Join a small servo motor to a planetary gearbox, in line, inside a dry robot body. Lengths count from the gearbox's rear face.

Gearbox: a 32 mm register 3 mm long; four M3 threads, 12 mm deep, on a 42 mm circle at 0, 90, 180 and 270 degrees. Its input hub, 28 mm across, sticks out 15 mm. The hub clamps the motor shaft with an M3 cap screw that lies parallel to the 0 degree direction, 9 mm from the face and 9.5 mm off the axis; a key must reach it from the side.

Motor: 60 mm square flange; a 50 mm pilot 3 mm high; four M5 screws, 20 mm long, through an 8 mm flange on a 70 mm circle at 45 degrees to the others. The shaft is 14 × 30 mm.

Torque between the two is at most 1 N m. We build 80 robots a year, with one such drive each.

Alignment is the real task, since 1 N m hardly loads the part. I mill it from 6061 aluminium plate and bore both registers in one set-up, so motor and gearbox share an axis.

The block is 60 mm square, like the motor, and 22 mm thick. That covers the 15 mm hub and the 3 mm pilot and leaves 4 mm between them; 23 mm of the shaft still enters the hub. The bore is 32.02 mm, and the motor's recess 50.02 mm and 3.5 mm deep.

The M3 screws sit in counterbores inside that recess, so the motor covers them. Their heads rest 11.5 mm from the gearbox, and M3 × 20 screws engage by 8.5 mm. The M5 threads are 14 mm deep for the 12 mm that the motor's screws enter.

A 6.5 mm hole from one side leads to the clamp screw, whose head is 5.5 mm.

CAD program (CadQuery, mm):

```python
"""Rotary adapter. z = 0 is the gearbox's rear face, and the motor's face is at z = -22; x is the 0 degree direction."""

import math
import cadquery as cq

bore = 32
clamp_screw, clamp_y = 3, 9.5
in_pcd, in_screw = 42, 3
adapter_t, square = 22, 60
motor_pilot, motor_pcd, motor_screw = 50, 70, 5
CORNERS, FLATS = range(45, 360, 90), range(0, 360, 90)
CLAMP_Z = -9  # the shaft clamp's screw, behind the gearbox
ADAPTER_CORNER, ADAPTER_PILOT_L, ADAPTER_TAP, LEAD_IN = 4, 3.5, 14, 0.5
PITCH = {3: 0.5, 4: 0.7, 5: 0.8, 6: 1, 8: 1.25, 12: 1.75}
CLEARANCE = {3: 3.4, 4: 4.5, 5: 5.5, 6: 6.6, 8: 9}
HEAD_D = {3: 5.5, 4: 7, 5: 8.5, 6: 10, 8: 13}


def polar(r, degrees):
    return r * math.cos(math.radians(degrees)), r * math.sin(math.radians(degrees))


def circle_of(pcd, angles):
    return [polar(pcd / 2, a) for a in angles]


def tapped(d, depth):
    """A blind tapped hole down from z = 0; the core drill goes two pitches further."""
    core, floor = (d - PITCH[d]) / 2, -depth - 2 * PITCH[d]
    return (
        cq.Workplane("XZ")
        .polyline([(0, 0), (d / 2, 0), (d / 2, -depth), (core, -depth), (core, floor), (0, floor - 0.36 * core)])
        .close()
        .revolve(360, (0, 0), (0, 1))
        .val()
    )


# Depth of the counterbores, from the motor's side.
adapter_sink = ADAPTER_PILOT_L + in_screw + 4

gearbox_face = cq.Workplane("XY")
motor_face = cq.Workplane(cq.Plane(origin=(0, 0, -adapter_t), xDir=(1, 0, 0), normal=(0, 0, -1)))
clamp_side = cq.Workplane("YZ", origin=(square / 2, clamp_y, CLAMP_Z))
tap = tapped(motor_screw, ADAPTER_TAP)

# A square block with rounded corners
plate = cq.Workplane("XY").rect(square, square).extrude(-adapter_t).edges("|Z").fillet(ADAPTER_CORNER)
plate = plate.copyWorkplane(gearbox_face).pushPoints([(0, 0)]).hole(bore + 0.02)
plate = plate.copyWorkplane(motor_face).pushPoints([(0, 0)]).hole(motor_pilot + 0.02, ADAPTER_PILOT_L)
plate = (
    plate.faces("<Z or >Z")
    .edges("%CIRCLE")
    .filter(lambda e: e.radius() > ADAPTER_CORNER + 1)
    .chamfer(LEAD_IN)
)
plate = (
    plate.copyWorkplane(motor_face)
    .pushPoints(circle_of(in_pcd, FLATS))
    .cboreHole(CLEARANCE[in_screw], HEAD_D[in_screw] + 0.5, adapter_sink)
)
plate = (
    plate.copyWorkplane(motor_face)
    .pushPoints(circle_of(motor_pcd, CORNERS))
    .cutEach(lambda loc: tap.moved(loc), True)
)
# the key reaches the shaft clamp here
plate = plate.copyWorkplane(clamp_side).pushPoints([(0, 0)]).hole(HEAD_D[clamp_screw] + 1, square / 2)

result = plate
```
